On a hand-operated wafer stage, this block holds the fixed end of the sideways lead screw. Sizes are from the screw's axis and the block's outer end plane.

- Bearings: a matched pair, each 8 x 22 x 7 mm, starting 2 mm inside the end plane. A plate of 38 x 23.5 x 3 mm with R7 corners clamps the outer rings, with M3 holes at ±12.5 and ±7 mm.
- Base plate: its edge stands 41 mm behind the axis. It has M4 threads 17 mm above the axis, 5 and 15 mm inside the end plane. Midway between them a 3 mm pin stands out 5 mm.
- Sheet cover: inner faces 28.8 mm in front and below, 28.3 mm above; bends R1.2 inside. Its M3 holes lie in front, ±22 mm high, 10 mm inside.
- A slide passes 30 mm above the axis. The lead nut's screw heads come within 22 mm of the end plane.
- A hand may press 150 N across the screw, 60 mm outside.
- Yearly need: 150.

Both bearings must sit in line and be clamped by their outer rings alone. One 22 mm bore therefore takes the pair, against a 2 mm shoulder that is open to 18 mm. The pair stands 0.6 mm proud of the pocket around it, so the clamping plate presses on the rings and not on the block. Four M3 screws at 0.25 N m give 4 x 0.25 / (0.2 x 0.003) = 1.7 kN.

The block is milled from 6061-T6 and anodised black. At 150 a year a casting would need a pattern, and the bore would still have to be cut.

The block is 69.8 mm deep from front to back. Counterbores 39.8 mm deep leave 30 mm under the screw heads, so 40 mm screws reach 10 mm into the base. Without them the screws would be 80 mm long. A reamed hole between them fits the pin.

The front corners have R1.5, which clears the cover's R1.2 bends.

The part in CadQuery (millimetres):

```python
"""X fixed block. The origin is on the screw's axis in the outer end plane; X points to the front, Y up and Z inward."""

import cadquery as cq

LEAD_IN = 0.5
DOWEL_D = 3
DOWEL_L = 10
DOWEL_DEPTH = DOWEL_L / 2 + 0.5
BASE_Y0 = 8
X_SCREW_Y = -33
X_SCREW_Z = 30
FIXED_BEARING = (8, 22, 7)  # 708, a preloaded pair back to back
FIXED_SHOULDER_D = 18
FIXED_SHOULDER_T = 2
FIXED_SEATS = (FIXED_SHOULDER_T, FIXED_SHOULDER_T + FIXED_BEARING[2])
RETAINER_Z = FIXED_SEATS[1] + FIXED_BEARING[2]
RETAINER_L = 38
RETAINER_W = 23.5
RETAINER_FLOOR = RETAINER_Z - 0.6  # the rings stand proud of it, even a matched pair that is 0.5 under its width
RETAINER_SCREWS = [(x, y) for x in (-12.5, 12.5) for y in (-7, 7)]  # at 0.25 N m they nip the rings with 1.7 kN
BLOCK_T = 20
COVER_T = 1.2
X_COVER_FRONT = 30
X_COVER_TOP = 29.5
X_COVER_BOTTOM = -30
X_COVER_LIP = 5
COVER_SCREWS = (-22, 22)
BLOCK_CORNER = 1.5
X_BLOCK_STEP = 4
X_BLOCK_Z, X_BLOCK_GRIP, X_BLOCK_SCREWS = 47, 30, (5, BLOCK_T - 5)
PITCH = {2: 0.4, 2.5: 0.45, 3: 0.5, 4: 0.7, 5: 0.8, 6: 1, 8: 1.25}
CLEARANCE = {2: 2.2, 2.5: 2.9, 3: 3.4, 4: 4.5, 5: 5.5}
COUNTERBORE = {3: 6, 4: 8, 5: 9.5}


def tap(points, size, depth):
    """Tapped holes; a blind one is drilled three pitches deeper."""
    return points.cboreHole(size - PITCH[size], size, depth, depth + 3 * PITCH[size])


def dowel_holes(points, d=DOWEL_D):
    """Blind reamed holes; the drill goes deeper than the reamer."""
    return points.cboreHole(DOWEL_D - 0.2, d, DOWEL_DEPTH, DOWEL_DEPTH + 1)


def bearing_pair_seat(body):
    """One bore takes both bearings; the retainer bears on their outer rings alone, and clamps them on its shoulder."""
    shoulder_r, seat_r = FIXED_SHOULDER_D / 2, FIXED_BEARING[1] / 2
    seat = (
        cq.Workplane("XZ")
        .polyline([
            (0, 0),
            (shoulder_r, 0),
            (shoulder_r, FIXED_SHOULDER_T),
            (seat_r, FIXED_SHOULDER_T),
            (seat_r, RETAINER_FLOOR - LEAD_IN),
            (seat_r + LEAD_IN, RETAINER_FLOOR),
            (0, RETAINER_FLOOR),
        ])
        .close()
        .revolve(360, (0, 0), (0, 1))
    )
    play = 0.25
    pocket = (
        cq.Workplane("XY", origin=(0, 0, RETAINER_FLOOR))
        .rect(RETAINER_L + 2 * play, RETAINER_W + 2 * play)
        .extrude(BLOCK_T - RETAINER_FLOOR)
        .edges("|Z")
        .fillet(7)
    )
    body = body.cut(pocket).cut(seat)
    floor = cq.Workplane("XY", origin=(0, 0, RETAINER_FLOOR))
    return tap(body.copyWorkplane(floor).pushPoints(RETAINER_SCREWS), 3, 7.5)


def x_block_blank():
    back, front, top, bottom = X_SCREW_Y - BASE_Y0, X_COVER_FRONT - COVER_T, X_COVER_TOP - COVER_T, X_COVER_BOTTOM + COVER_T
    step = (X_COVER_LIP - X_BLOCK_STEP, bottom + X_BLOCK_STEP)
    body = (
        cq.Workplane("XY")
        .polyline([(back, step[1]), step, (X_COVER_LIP, bottom), (front, bottom), (front, top), (back, top)])
        .close()
        .extrude(BLOCK_T)
    )
    body = body.edges(cq.selectors.NearestToPointSelector((*step, BLOCK_T / 2))).fillet(6.5)
    body = body.faces(">X").edges("|Z").fillet(BLOCK_CORNER)

    front_plane = cq.Workplane("YZ", origin=(front, 0, 0))
    body = (
        body.copyWorkplane(front_plane)
        .pushPoints([(X_BLOCK_Z - X_SCREW_Z, u) for u in X_BLOCK_SCREWS])
        .cboreHole(CLEARANCE[4], COUNTERBORE[4], front - back - X_BLOCK_GRIP)
    )
    body = tap(body.copyWorkplane(front_plane).pushPoints([(y, BLOCK_T / 2) for y in COVER_SCREWS]), 3, 6.5)

    back_plane = cq.Workplane("ZY", origin=(back, 0, 0))
    return dowel_holes(body.copyWorkplane(back_plane).pushPoints([(BLOCK_T / 2, X_BLOCK_Z - X_SCREW_Z)]))


result = bearing_pair_seat(x_block_blank())
```
